- Job: hold a brake hub on the rear end of a hollow motor shaft, and carry the magnetic ring by which an encoder reads the shaft.
- Datum: the hub's rear face, z = 0, with z rearward on the shaft's axis.
- Shaft: M14 × 1 outside thread, which ends at z = 5.
- Hub: 17.6 mm across. A flat on the shaft carries its torque.
- Brake body: a fixed bore of 18.6 mm surrounds the space from z = 0 to 2.5.
- Magnetic ring: bore 17.04, outside 24, from z = 3 to 5. It must run true, because its read head stands only 0.3 mm away.
- A second ring turns at another speed from z = 5.5 on.
- Only the rear end can be reached with a tool.
- Speed up to 2,500 rpm, indoors.
- 55 a year.

The ring's 0.3 mm air gap decides how this nut is made. It is turned from brass, with the M14 × 1 thread and the ring's seat cut in one chucking, so that both share an axis. Brass is non-magnetic, so it leaves the ring's field alone, and it does not gall on a steel thread.

The nut is 5 mm long and ends flush with the shaft, 0.5 mm short of the second ring. Its front 3 mm are 18 mm across, which leaves 0.3 mm all round in the brake's bore. Behind that it steps down to a 17 mm seat, 2 mm wide. The step stops the ring endways, and the 0.02 mm gap per side takes adhesive.

There is no room for a hexagon. A slot 2 mm wide and 1 mm deep crosses the rear face instead, for a tubular key with two lugs.

On a dry thread the nut could work loose as the motor reverses. The ring would then turn on the shaft, and the encoder would read a wrong angle. So the thread is set with low-strength thread locker, but only in the nut's rear two turns. At a shear strength of about 5 N/mm² they hold 3.1 N m. The nut is tightened to only 2 N m, since the flat carries the hub's torque. To undo both takes up to 5.1 N m. The key's lugs then press on the slot with about 220 N/mm², and half-hard brass yields at about 300. With locker on all five turns it would take up to 9.7 N m and 420 N/mm², which would spoil the slot. What is squeezed out comes to the rear face, away from the brake, and is wiped off there.

The part in CadQuery (millimetres):

```python
"""Scale nut. Here z points forward: the hub's rear face lies at z = -42.5, and the nut's rear end at z = -47.5."""

import cadquery as cq

SHAFT = 14
REAR_BEARING_Z = -34
BRAKE_END = -45
SHAFT_ENDS = (-47.5, 10)
BRAKE_HUB = (BRAKE_END + 2.5, REAR_BEARING_Z - 1)
SCALE_NUT_D, SCALE_SEAT, SCALE_W, KEY_SLOT = 18, 17, 2, (2, 1)  # a tubular key's two lugs go into the slot: width, depth


def scale_nut_profile():
    low, high, hole, seat, r = SHAFT_ENDS[0], BRAKE_HUB[0], SHAFT / 2, SCALE_SEAT / 2, SCALE_NUT_D / 2
    return [(hole, low), (seat - 0.3, low), (seat, low + 0.3), (seat, low + SCALE_W), (r, low + SCALE_W), (r, high - 0.3), (r - 0.3, high), (hole, high)]


def make_scale_nut():
    """Tightened to 2 N m. Low-strength thread locker in its rear two turns keeps it from working loose; on all five, the key would spoil the slot."""
    key_slot = (
        cq.Workplane("XY", origin=(0, 0, SHAFT_ENDS[0]))
        .rect(2 * SCALE_NUT_D, KEY_SLOT[0])
        .extrude(KEY_SLOT[1])
    )
    return (
        cq.Workplane("XZ")
        .polyline(scale_nut_profile())
        .close()
        .revolve(360, (0, 0, 0), (0, 1, 0))
        .cut(key_slot)
    )


result = make_scale_nut()
```
